A lab user turns this piece by hand, with 0.3 to 0.6 N m, to clamp or free the rotor of a vacuum concentrator without tools. It is joined for good to a steel M6 × 16 hexagon screw, whose head is 10 mm across flats and 4 mm thick; on the shank sits a thread-locked steel collar, 18 mm across, that takes the clamping force. With z 0 at the centre of the collar's upper face, the screw head lies from z 2 to 6, and the rotor's hub surrounds the collar as a ring of 20 mm bore and 33.1 mm outside diameter that rises to z 5. The rotor's top lies at z −6, the nearest tube rims stand 56 mm from the axis, and the closed lid is at z 42. It meets water and ethanol vapour beside a wall at up to 75 °C, and 1,500 are needed a year.

Fingers must give up to 0.6 N m, and at 40 mm diameter that is 0.6/0.04 = 15 N from finger and thumb each. The tube rims are still 36 mm away from the knob's edge, which leaves room for the hand.

I mould it in polypropylene over the screw's head. The hexagon passes on the torque, and the plastic closes over the head, 3.2 mm thick above and 2 mm below, so it cannot pull out. The collar takes the clamping force, so the plastic mainly has to turn the screw.

The knob is 10 mm high and hollow, with a central boss 16 mm across and a 2.5 mm skirt and a roof about 2.8 mm thick. A solid disc would strike the hub's ring, which stands 5 mm above the collar, before the collar could clamp. The hollow clears this ring by about 0.8 mm at the side and 1.3 mm above. It also keeps the walls even, so the top does not sink as it cools. Skirt and boss have about 2° of draft.

The model, in CadQuery:

```python
"""Knob."""

import math

import cadquery as cq

KNOB_D = 40
KNOB_H = 10
KNOB_WALL = 2.5
KNOB_BOSS = 16
KNOB_STUD_Z = 2


def hexagon(flats, z0, z1):
    corners = flats / math.cos(math.pi / 6)
    return cq.Workplane("XY").workplane(offset=z0).polygon(6, corners).extrude(z1 - z0)


def turned(outline):
    """A body of revolution from its corners: (r, z), or (r, z, fillet)."""
    points = [p[:2] for p in outline]
    section = cq.Sketch().polygon(points + points[:1])
    for r, z, *radius in outline:
        if radius:
            corner = cq.selectors.NearestToPointSelector((r, z, 0))
            section = section.reset().vertices(corner).fillet(radius[0])
    return cq.Workplane("XZ").placeSketch(section.reset()).revolve(360, (0, 0, 0), (0, 1, 0))


def make_knob_stud():
    shank = cq.Workplane("XY").circle(6 / 2).extrude(-16)
    return hexagon(10, 0, 4).union(shank)


r, w, boss = KNOB_D / 2, KNOB_WALL, KNOB_BOSS / 2
knob = turned([(0, 0), (boss - 0.2, 0), (boss, KNOB_H - 1.5 - w, 0.8), (r - w - 0.3, KNOB_H - w, 0.8), (r - w, 0), (r, 0), (r - 0.3, KNOB_H, 2.5),
               (r - 5, KNOB_H, 3), (boss - 2, KNOB_H - 1.5, 4), (3, KNOB_H - 0.8, 4), (0, KNOB_H - 0.8)])
knob = knob.cut(make_knob_stud().translate((0, 0, KNOB_STUD_Z)))

result = knob
```
